The cutting bed stands in a rectangular frame of steel tube. Its rear member is still open: it closes the frame and carries the back edge of the rear deck.

Datum: the machine's centre line, and the level top of the main frame, on which the member lies along its whole length.

- Frame sides: tubes 40 mm wide and 60 mm high, 1584 mm apart inside and 1664 mm outside, cut at 45 degrees at the rear corner. They are hollow and have vent holes.
- Rear deck: 2 mm sheet of about 16 kg, lying on top at 60 mm. Three M5 x 10 screws hold it, on the member's centre line, one in the middle and one 600 mm to each side. They go into tapped bosses 9.8 mm across and 12 mm long, set flush.

No corner may be left open to dust. The frame is welded and painted as one. 80 a year.

The member continues the frame, so I use the same outside section: tube 40 x 60 mm with a 3 mm wall, in S235. It rests on the main frame from end to end and carries part of a 16 kg deck, so bending does not matter.

It is sawn 1664 mm long on its rear face and cut at 45 degrees at both ends, which leaves 1584 mm at the front. The mitres close the corners without end caps. They also leave its inside open to the side tubes, whose vents let the air out during welding, so it needs no vent of its own.

Three 10 mm holes in the top, at 0 and 600 mm to each side, take the bosses, which are welded in flush so that the deck lies flat. Threads cut in the wall itself would have only 3 / 0.8 = 3.75 turns.

CAD program (build123d, mm):

```python
"""Bed end. The origin is the middle of the tube, on the machine's centre line and 30 above the main frame's top; y points to the machine's front, so the long face is at -y."""

from build123d import *

WALL_BOSS = {5: 10, 6: 12, 8: 16}
BED_TUBE = 60
BED_WALL = 3
BEARER_W = 40
BED_CLEAR = 1584  # between the frame's sides
DECK_SCREWS = (-600, 0, 600)
UP = (0, 0, 1)
DOWN = (0, 0, -1)
LOW = (Align.CENTER, Align.CENTER, Align.MIN)
CUT = Mode.SUBTRACT


def about(size, middle=0):
    return middle - size / 2, middle + size / 2


def facing(point, way, x=None):
    """A place whose z axis points along way."""
    return Plane(point, x_dir=x, z_dir=way).location


def drill(points, d, depth, way=DOWN, mode=CUT):
    with Locations(*[facing(p, way) for p in points]):
        Cylinder(d / 2, depth, align=LOW, mode=mode)


def outline(points):
    with BuildSketch() as face:
        Polygon(*points, align=None)
    return face.sketch


def rounded(w, h, r):
    with BuildSketch() as face:
        SlotOverall(max(w, h), min(w, h), rotation=90 * (h > w)) if 2 * r >= min(w, h) else RectangleRounded(w, h, r)
    return face.sketch


def pad(face, z0, z1, mode=Mode.ADD):
    extrude(Pos(0, 0, z0) * face, z1 - z0, dir=UP, mode=mode)


def tube(w, h, wall, length):
    """A cold-formed hollow section along x."""
    extrude(Plane.YZ * (rounded(w, h, 2 * wall) - rounded(w - 2 * wall, h - 2 * wall, wall)), length / 2, both=True)


def mitred_tube(length):
    with BuildPart() as part:
        tube(BEARER_W, BED_TUBE, BED_WALL, length)
        x, y = length / 2, BEARER_W / 2
        pad(outline([(-x, -y), (x, -y), (x - BEARER_W, y), (BEARER_W - x, y)]), *about(BED_TUBE), Mode.INTERSECT)
    return part.part


def make_bed_front():
    return mitred_tube(BED_CLEAR + 2 * BEARER_W)


with BuildPart() as part:
    add(make_bed_front())
    drill([(x, 0, BED_TUBE / 2) for x in DECK_SCREWS], WALL_BOSS[5], BED_WALL)

result = part.part
```
